A spraying drone's tank rests on a pair of these members, each spanning the two legs of one landing hoop; 400 are needed a year. With the middle of its length as datum, it meets 20 mm leg tubes whose axes cross its own at ±282.5 mm and spread downward, 18.4° off square. Two M6 bolts at ±72 mm hold the tank down, square to the member and in the plane of the legs. The tank's underside lies along the top. At peak thrust, a full tank with its batteries puts about 300 N on each member, through the two bolts. Spray and rinsing water reach it.

The load is bending between two legs, so a tube uses its metal well. I take 6061, 18 mm across with a 2 mm wall, which can be welded to aluminium legs and aged afterwards.

The weakest section is at a bolt, where a 6.6 mm hole cuts the top and bottom and leaves a section modulus of about 194 mm³. With the ends counted as free, 150 N x 210.5 mm gives 31,600 N mm, or about 163 MPa. That is below the yield of aged 6061, and ends fixed to the legs lower it. Landing shocks are still to be tested.

Both ends are coped to the 20 mm leg at its 18.4° angle, which gives the weld a close fit all round. The tube is sawn, and copes and holes are cut in a jig so that the bolts line up with the tank.

The part in FreeCAD (millimetres):

```python
"""Rail, drawn along x from the middle of its length; +y points up to the tank, in the plane of the legs."""

import math
import FreeCAD as App
import Part
from FreeCAD import Vector

M6_CLEAR = 6.6
HOOP_D = 20
HOOP_Z = 533
HOOP_LEAN = 23
HOOP_TOP_Y = 193
HOOP_FOOT_Y = 382
HOOP_H = (HOOP_Z - HOOP_D / 2) / math.cos(math.radians(HOOP_LEAN))
LEG_RAKE = math.degrees(math.atan2(HOOP_FOOT_Y - HOOP_TOP_Y, HOOP_H))
RAIL_D, RAIL_WALL, RAIL_DOWN = 18, 2, 269
RAIL_Y = HOOP_TOP_Y + RAIL_DOWN * math.tan(math.radians(LEG_RAKE))
TANK_BOLT_Y = 72


def tan(degrees):
    return math.tan(math.radians(degrees))


RAIL_END = RAIL_Y - 3

start = Vector(-RAIL_END, 0, 0)
along = Vector(1, 0, 0)
rail = Part.makeCylinder(RAIL_D / 2, 2 * RAIL_END, start, along)
rail = rail.cut(Part.makeCylinder(RAIL_D / 2 - RAIL_WALL, 2 * RAIL_END, start, along))
for side in (1, -1):
    leg = Vector(side * tan(LEG_RAKE), -1, 0).normalize()
    foot = Vector(side * RAIL_Y, 0, 0) - leg * (2 * RAIL_D)
    rail = rail.cut(Part.makeCylinder(HOOP_D / 2, 4 * RAIL_D, foot, leg))  # coped to the leg
    rail = rail.cut(
        Part.makeCylinder(M6_CLEAR / 2, 2 * RAIL_D, Vector(side * TANK_BOLT_Y, -RAIL_D, 0), Vector(0, 1, 0))
    )

result = rail.removeSplitter()
Part.show(result)
```
